In a small aeroplane a 240 g battery rides on a thin tray that juts forward from the pod into a removable nose. Two of these parts, 25 mm each side of the centreline, hold the tray up. Datum: the front frame's forward face, at the tray's underside.

- Tray: 2 mm thick, may be slotted; its straight edges begin 113 mm ahead.
- Battery: centred 83 mm ahead.
- Front frame: 3 mm thick, may be notched to 29 mm below the tray.
- Main frame: front face 145 mm behind, 3 mm thick, may be slotted.
- A fixed 6 mm rod crosses 14 mm ahead and 6 mm below.
- At the front end the nose's inner face is 14 mm below the tray.
- Load: a 15 g landing puts 17.5 N on each part.
- Six a year, for gluing in.

This is a cantilever over the front frame, held down at the main frame. Bending peaks at the front frame at 17.5 × 83 = 1,450 N mm and falls to nothing at both ends, so the depth follows it: 5 mm at the tip, 19 mm at the frame and 10 mm at the rear.

I cut it by laser from 2 mm birch plywood, with the face grain along it. At the frame the stress is 12 MPa. The 7 mm hole for the cross rod is the weaker place, at about 17 MPa, which is why the full depth starts ahead of the frame and includes the hole.

The shallow tip keeps 9 mm free above the nose for the tray to spring down. Two 14 mm tabs locate the tray. A 7 mm tab in the main frame takes the 10 N that tries to lift the rear end.

CAD program (FreeCAD, mm):

```python
"""Battery rail. On edge under each side of the tray, it carries the battery's landing load to the front and main frames.
x runs aft and y up; the brief's datum is at x = 177, y = 39."""

import FreeCAD as App
import Part
from FreeCAD import Vector

PLY = 2
FRAME_PLY = 3
CROSS_ROD = (163, 33)
CROSS_ROD_D = 6
MAIN_FRAME_X = 322
TAB = 14
TRAY_X = 54
TRAY_Z = 39
TRAY_NOSE_R = 10
TRAY_TOP = TRAY_Z + PLY
RAIL_DEPTHS, RAIL_BELLY_X, RAIL_TABS, RAIL_END_TAB = (5, 19, 10), (156, 190), (98, 150), 7  # at the tip, in the front frame and at the main frame
RAIL_Z = TRAY_Z - RAIL_DEPTHS[1]
RAIL_END_Z = TRAY_Z - RAIL_DEPTHS[2]


def patch(x0, x1, y0, y1):
    """A rectangle between these lines, one ply thick."""
    return Part.makeBox(x1 - x0, y1 - y0, PLY, Vector(x0, y0, 0))


tip = TRAY_X + TRAY_NOSE_R
points = [(tip, TRAY_Z), (tip, TRAY_Z - RAIL_DEPTHS[0]), *[(x, RAIL_Z) for x in RAIL_BELLY_X], (MAIN_FRAME_X, RAIL_END_Z), (MAIN_FRAME_X, TRAY_Z)]
outline = Part.makePolygon([Vector(x, y, 0) for x, y in points + points[:1]])
rail = Part.Face(outline).extrude(Vector(0, 0, PLY))

tabs = [patch(x - TAB / 2, x + TAB / 2, TRAY_Z, TRAY_TOP) for x in RAIL_TABS]
tabs.append(patch(MAIN_FRAME_X, MAIN_FRAME_X + FRAME_PLY, RAIL_END_Z, RAIL_END_Z + RAIL_END_TAB))
rail = rail.multiFuse(tabs)
rail = rail.cut(Part.makeCylinder((CROSS_ROD_D + 1) / 2, PLY + 2, Vector(*CROSS_ROD, -1)))

result = rail.removeSplitter()
Part.show(result)
```
